- Air on either side moves this piston 5.44 mm; its rod drives two levers through a cross pin.
- Datum: rear landing face, piston back; Z forward; mm.
- Body: 20 bore; 10 rod hole over Z 15.7–31.1; rod seal inside it with a 9.5 lip. Rear air hole, 1.5 wide, at Z 1.1.
- Cross pin: 3 m6×8, along Y at Z 35.2.
- Lever forks: two, side by side, 3.6 thick together and 6 high, entering along ±X.
- On the piston: seal 20×14×2, magnet ring 19.4×15×1.8, soft stop ring 15×9×1.5 at the front of the head.
- Nothing may reach beyond Z 38.7.
- A fitting tool must hold the pin's direction from behind.
- Load: 220 N forward, 165 N back.
- 30,000 a year, greased.

Head and rod are one turning in 6061, hard anodised to slide in the body. The rod has 0.09 mm of play before coating and the head 0.15 mm, so the rod does most of the guiding.

A boss 8 mm across and 1.3 mm high lands at the rear and leaves a ring of space at the air hole. A 1.5 mm slot across it, in line with the fork slot, takes the fitting tool.

The fork slot is 4 mm wide, 0.2 mm clear on each side, and flares where the levers enter. Its edges could cut the rod seal, so the last 8 mm is turned to 9.3 mm, inside the lip, with an unbroken cone behind.

The pin slips through one prong and is pressed into the other against a 2.4 mm shoulder, so pressing cannot close the slot. Both pin holes must be plugged for the anodising: the coat would take about 0.025 mm off the slip hole's 3.01 mm, and the pin, up to 3.008 mm thick, would jam there. At 220 N it bears on the prongs with 220 / (2 × 2 × 3) = 18 MPa.

The part in CadQuery (millimetres):

```python
"""Piston."""

import math
import cadquery as cq

LEAD_IN = 0.3  # chamfer at the mouths of holes
BORE_D, ROD_D = 20, 10
RECESS_DEPTH = 3
CLIP_T = 1
CAP_T = 4.7
PISTON_PLAY, ROD_PLAY = 0.15, 0.09  # as machined; the hard anodising of both pieces takes up 0.05
BOSS_D, BOSS_H = 8, 1.3  # lands on the cap and leaves room for the air
KEY_SLOT_W, KEY_SLOT_DEPTH = 1.5, 1  # across the boss, in line with the fork: the fitting tool's blade clocks the piston by it
LAND, MAGNET_GROOVE_W, SEAL_GROOVE_W, GROOVE_D = 1, 2, 2.5, 14
MAGNET_BORE = 15
BUMPER_T = 1.5
NECK_D = 9
ROD_SLOT_W, ROD_SLOT_DEPTH, ROD_NOSE = 4, 7.7, 3.2
ROD_LEAD, ROD_LEAD_L = 0.4, 1  # lead-ins at the rod's tip, and at both sides of its slot
ROD_END_D, ROD_END_L, ROD_CONE_L = 9.3, 8, 1.2  # the slotted end passes inside the seal's 9.5 lip, and an unbroken cone behind it opens the lip
PIN_D, PIN_L, PIN_PRESS = 3, 8, 0.02  # holes for m6 pins are reamed PIN_PRESS under
PIN_SLIP, PIN_STOP_D = 0.01, 2.4  # the pin slips through one prong and is pressed to a shoulder in the other
SHAFT_X = 13
SHAFT_Z = 46.8
KNOB_ARM = 13.2
KNOB_OUT = 2.5  # with the piston forward, the knob by which a lever moves its finger stands so far outside the lever's shaft
FINGER_STROKE = 5
OVERTRAVEL = 0.2  # the levers move a gripper's two fingers; each runs so far past both rated ends, and so reaches them with play and tolerances
FINGER_TRAVEL = FINGER_STROKE + 2 * OVERTRAVEL
KNOB_IN = FINGER_TRAVEL - KNOB_OUT
SWING_IN = math.degrees(math.asin(KNOB_IN / KNOB_ARM))
PIN_Z = SHAFT_Z - SHAFT_X * math.tan(math.radians(SWING_IN))
CAP_Z = RECESS_DEPTH + CLIP_T
PISTON_Z = CAP_Z + CAP_T
MAGNET_AT = BOSS_H + LAND  # these five from the piston's rear end
SEAL_AT = MAGNET_AT + MAGNET_GROOVE_W + LAND
HEAD_END = SEAL_AT + SEAL_GROOVE_W + LAND
PIN_AT = PIN_Z - PISTON_Z
PISTON_L = PIN_AT + ROD_NOSE
PIN_DEPTH = (ROD_END_D + PIN_L) / 2


def rod_slot_flank():
    """One flank of the rod's slot, seen from the tip: it flares toward both sides, where the levers come in."""
    flank = ROD_SLOT_W / 2
    edge = math.sqrt((ROD_END_D / 2)**2 - (flank + ROD_LEAD)**2)
    half = [(edge - ROD_LEAD_L, flank), (edge + 2 * ROD_LEAD_L, flank + 3 * ROD_LEAD)]
    return [(-x, y) for x, y in reversed(half)] + half


head, rod, end = (BORE_D - PISTON_PLAY) / 2, (ROD_D - ROD_PLAY) / 2, ROD_END_D / 2
piston = (
    cq.Workplane("XZ")
    .polyline([
        (0, 0), (BOSS_D / 2, 0), (BOSS_D / 2, BOSS_H), (head - LEAD_IN, BOSS_H), (head, BOSS_H + LEAD_IN), (head, HEAD_END - LEAD_IN),
        (head - LEAD_IN, HEAD_END), (rod, HEAD_END), (rod, PISTON_L - ROD_END_L - ROD_CONE_L), (end, PISTON_L - ROD_END_L),
        (end, PISTON_L - ROD_LEAD_L), (end - ROD_LEAD, PISTON_L), (0, PISTON_L),
    ])
    .close()
    .revolve(360, (0, 0, 0), (0, 1, 0))
)
for floor_d, at, width in ((MAGNET_BORE, MAGNET_AT, MAGNET_GROOVE_W), (GROOVE_D, SEAL_AT, SEAL_GROOVE_W), (NECK_D, HEAD_END, BUMPER_T)):
    piston = piston.cut(cq.Workplane("XY").workplane(offset=at).circle(BORE_D).circle(floor_d / 2).extrude(width))

rod_slot = (  # takes both levers' forks
    cq.Workplane("XY")
    .workplane(offset=PISTON_L - ROD_SLOT_DEPTH)
    .polyline([(-side * x, side * y) for side in (1, -1) for x, y in rod_slot_flank()])
    .close()
    .extrude(ROD_SLOT_DEPTH)
)
key_slot = cq.Workplane("XY").box(BORE_D, KEY_SLOT_W, KEY_SLOT_DEPTH, centered=(True, True, False))

result = (
    piston.cut(rod_slot)
    .cut(key_slot)
    .copyWorkplane(cq.Workplane("ZX", origin=(0, end, PIN_AT)))  # for the centre pin
    .pushPoints([(0, 0)])
    .cskHole(PIN_D + PIN_SLIP, PIN_D + PIN_SLIP + 2 * LEAD_IN, 90, depth=end)
    .pushPoints([(0, 0)])
    .hole(PIN_D - PIN_PRESS, PIN_DEPTH)
    .pushPoints([(0, 0)])
    .hole(PIN_STOP_D)
)
```
